When a six-rotor drone is folded, each arm's 35 mm tube has to be caught and held by the arm beside it, and released again by hand. The catch turns on an upright M3 screw between two lugs 41.2 mm apart, with a wall 10 mm behind the screw; the tube lies level with the middle of that gap, its axis 56.7 mm from the screw and square to the line between them. It must swing back 147° to lie along its own arm in flight, where a bowed washer 8 mm across, 0.2 mm thick and 1.1 mm high when free, working against the upper lug, keeps it from flapping. The folded arm pulls with up to 18 N if the aircraft is carried on its side; 12,000 are needed a year, for outdoor use.

A C-shaped jaw that snaps over the tube needs no latch. Glass-filled nylon gives it a firm spring, and the volume pays for a mould.

The jaw is 2.5 mm thick and 16 mm long along the tube. Its mouth is 31.5 mm, so each side must open 1.75 mm to let the 35 mm tube through. I estimate a pull-out force of 30 N or more, to be tested. Flared lips guide the tube in. The mould opens along the tube, so lips and mouth taper by 0.6°: over the 8 mm from the middle to each end every lip grows 0.08 mm thinner on its inner and its outer face. Tapered the other way, the lips would thicken by as much and lock in the mould.

The hinge barrel is 41 mm high and fills the gap between the lugs, which keeps the jaw level. A recess 0.6 mm deep in its top end takes the bowed washer. From there a 5.6 mm web narrows toward the jaw, with pockets to half its thickness that lighten the thick section. The pin hole is cored from both ends, so it tapers only slightly.

CAD program (CadQuery, mm):

```python
"""Stow clip."""

import math
import cadquery as cq

ROTOR_R = 814
PIVOT_X, PIVOT_Y, FOLD = 382, 24, 113
DRAFT = 0.6
OUTER_D = 35
CRADLE_D = 40.4
CLIP_PIN = (2, -36)
CLIP_T = 10.4
CLIP_WEB = 5.6
CLIP_JAW = 2.5
CLIP_GRIP = 16
CLIP_MOUTH = 31.5


def tan(degrees):
    return math.tan(math.radians(degrees))


def turn(x, y, degrees):
    c, s = math.cos(math.radians(degrees)), math.sin(math.radians(degrees))
    return x * c - y * s, x * s + y * c


def both_sides(points):
    return [*points, *((x, -y) for x, y in reversed(points))]


def inset(points, by):
    """A counter-clockwise polygon with every side moved inward."""
    out = []
    for a, b, c in zip([points[-1], *points], points, [*points[1:], points[0]]):
        u, v = (cq.Vector(b) - cq.Vector(a)).normalized(), (cq.Vector(c) - cq.Vector(b)).normalized()
        out.append((b[0] - by * (u.y + v.y) / (1 + u.dot(v)), b[1] + by * (u.x + v.x) / (1 + u.dot(v))))
    return out


def tiers(points, half, draft):
    """A polygon round the jaw's centre, raised by half to both sides of the XZ plane and slimmer toward its ends."""
    wires = [
        cq.Wire.makePolygon([cq.Vector(CLIP_REACH + x, y, z) for x, z in inset(points, abs(y) * tan(draft))], close=True)
        for y in (-half, 0, half)
    ]
    return cq.Workplane(obj=cq.Solid.makeLoft(wires, True))


def peg(workplane, d, half, draft):
    """A round boss or core pin along the workplane's y, d across at the middle and slimmer toward its ends."""
    end = d / 2 - half * tan(draft)
    return (
        workplane.polyline([(0, -half), (end, -half), (d / 2, 0), (end, half), (0, half)])
        .close()
        .revolve(360, (0, 0, 0), (0, 1, 0))
    )


def folded(x, y):
    """Where a point of the outer arm lies when it is folded."""
    u, v = turn(x - PIVOT_X, y - PIVOT_Y, FOLD)
    return PIVOT_X + u, PIVOT_Y + v


CLIP_ANGLE = FOLD - 60 - 90
CLIP_REACH = (cq.Vector(turn(*folded(ROTOR_R, 0), -60)) - cq.Vector(PIVOT_X + CLIP_PIN[0], CLIP_PIN[1])).dot(cq.Vector(turn(1, 0, CLIP_ANGLE)))
CLIP_HALF, CLIP_BACK, JAW_ROOT = CRADLE_D / 2 + 0.3, 4.9, (15, 12)
CLIP_SEAT, CLIP_SPRING_D = 19.9, 8  # a spring washer on that seat keeps the clip where it is set

# It lies along the inner arm in flight, and swings out to catch the neighbour's tube, which takes 30 N or more to pull out
r, jaw = OUTER_D / 2, OUTER_D / 2 + CLIP_JAW
nip = math.sqrt(r * r - CLIP_MOUTH**2 / 4)
lips = both_sides([(nip - 2, jaw - 1.2), (nip + 7.5, jaw + 1), (nip + 9, jaw - 1.2)])[::-1]  # counter-clockwise, as inset needs
mouth = both_sides([(nip - 3, CLIP_MOUTH / 2), (nip, CLIP_MOUTH / 2), (nip + 9, jaw - 1.7), (30, jaw - 1.7)])[::-1]
jaw_centre = (CLIP_REACH, 0, 0)

clip = (
    cq.Workplane("XZ")
    .polyline(both_sides([(0, CLIP_HALF), (8, CLIP_HALF), (28, 13), (CLIP_REACH - JAW_ROOT[0], JAW_ROOT[1])]))
    .close()
    .extrude(CLIP_WEB / 2, both=True)
    .union(peg(cq.Workplane("XY", origin=jaw_centre), 2 * jaw, CLIP_GRIP / 2, DRAFT))
    .union(tiers(lips, CLIP_GRIP / 2, DRAFT))
    .cut(peg(cq.Workplane("XY", origin=jaw_centre), 2 * r, CLIP_GRIP, -DRAFT))
    .cut(tiers(mouth, CLIP_GRIP, -DRAFT))
    .union(cq.Workplane("XY").circle(CLIP_T / 2).extrude(CLIP_HALF, both=True))
)

# a flat for the gate
clip = clip.cut(cq.Workplane("XY").box(10, 2 * CLIP_T, 4 * CLIP_HALF).translate((-CLIP_BACK - 5, 0, 0)))

# Pockets in one face of the web, wider toward their mouths
flare = 2 * 5 * tan(2)
pocket = cq.Workplane("XZ").rect(6.8, 6.2).workplane(offset=-5).rect(6.8 + flare, 6.2 + flare).loft(ruled=True)
for x, rows in ((10, (-12.5, -4.2, 4.2, 12.5)), (19, (-8.4, 0, 8.4)), (28, (-4.2, 4.2))):
    for z in rows:
        clip = clip.cut(pocket.translate((x, 0, z)))

# The pin's bore, and the seat of its spring washer
seat_r, seat_depth = (CLIP_SPRING_D + 0.2) / 2, CLIP_HALF + 40 - CLIP_SEAT
clip = clip.cut(peg(cq.Workplane("XZ"), 3.15, CLIP_HALF + 40, -0.52))
clip = clip.cut(
    cq.Workplane(obj=cq.Solid.makeCone(seat_r, seat_r + seat_depth * tan(1), seat_depth, cq.Vector(0, 0, CLIP_SEAT), cq.Vector(0, 0, 1)))
)

result = clip
```
